Two corner posts of a cabinet stand 520 mm apart. This crosspiece ties them together and carries the floor of a handle recess. Heights count from the plate under the posts, depths from the cabinet's outer face.

- Posts: 8 mm T-slots, centred 20 mm deep. Corner brackets under the crosspiece use M6 slot nuts, 24 mm from each post.
- Below: a loose sheet panel, its top edge at 274, 1.5 mm deep. It must not be able to lift out.
- Above: the recess floor lies at 315, held by M4 screws 20 mm deep, in the middle and 235 mm to either side. They go into 8 mm slot nuts too.

Someone may lean on the middle with 300 N. The cabinet stands indoors. We need 3,000 a year.

Nuts are wanted above and below, at places that should stay adjustable. A stock 40 × 40 mm profile in 6063-T6 has an 8 mm slot in every face and just fills the height between panel and recess floor. Each piece is sawn to 520 mm and anodised. It needs no drilling, because brackets and recess floor both hold in the slots.

With its front flush with the cabinet's face, the slots lie 20 mm deep, in line with those of the posts. The underside then covers the panel's top edge and keeps it in.

The section has about 11 cm⁴. Under 300 N in the middle, resting freely on its ends, it sags 300 × 520³ / (48 × 70,000 × 112,000) = 0.1 mm, and the stress is about 7 MPa. A smaller profile would carry that too, but it would leave a gap over the panel.

The part in CadQuery (millimetres):

```python
"""Long rail, drawn on end: z runs along it from one sawn end. In the cabinet its middle line lies level, 295 mm above the plate and 20 mm deep."""

import cadquery as cq

TAP_DRILL = {2: 1.6, 2.5: 2.05, 3: 2.5, 4: 3.3, 5: 4.2, 6: 5, 8: 6.8, 10: 8.5, 16: 14}
CART_L = 680
POST = 80
PROFILE = 40
SPAN_L = CART_L - 2 * POST
SLOT = 8.2
SLOT_LIP = 4.5
SLOT_DEPTH = 12.2


def t_slot(length):
    """Slot that opens toward +y, its mouth on the rail's +y side."""
    half = [(SLOT / 2, 0), (SLOT / 2, -SLOT_LIP), (10, -SLOT_LIP), (10, -8), (5.8, -SLOT_DEPTH)]
    return (
        cq.Workplane("XY", origin=(0, PROFILE / 2, 0))
        .polyline(half[::-1] + [(-x, y) for x, y in half])
        .close()
        .extrude(length)
    )


length = SPAN_L

part = (
    cq.Workplane("XY")
    .rect(PROFILE, PROFILE)
    .extrude(length)
    .edges("|Z")
    .fillet(2)
)

slot = t_slot(length)
for k in range(4):
    part = part.cut(slot.rotate((0, 0, 0), (0, 0, 1), 90 * k))

part = (
    part.faces(">Z")
    .workplane(origin=(0, 0, length))
    .rarray(2 * 15.2, 2 * 15.2, 2, 2)
    .rect(5.5, 5.5)
    .cutThruAll()
    .faces(">Z")
    .workplane(origin=(0, 0, length))
    .hole(TAP_DRILL[8])
)

result = part
```
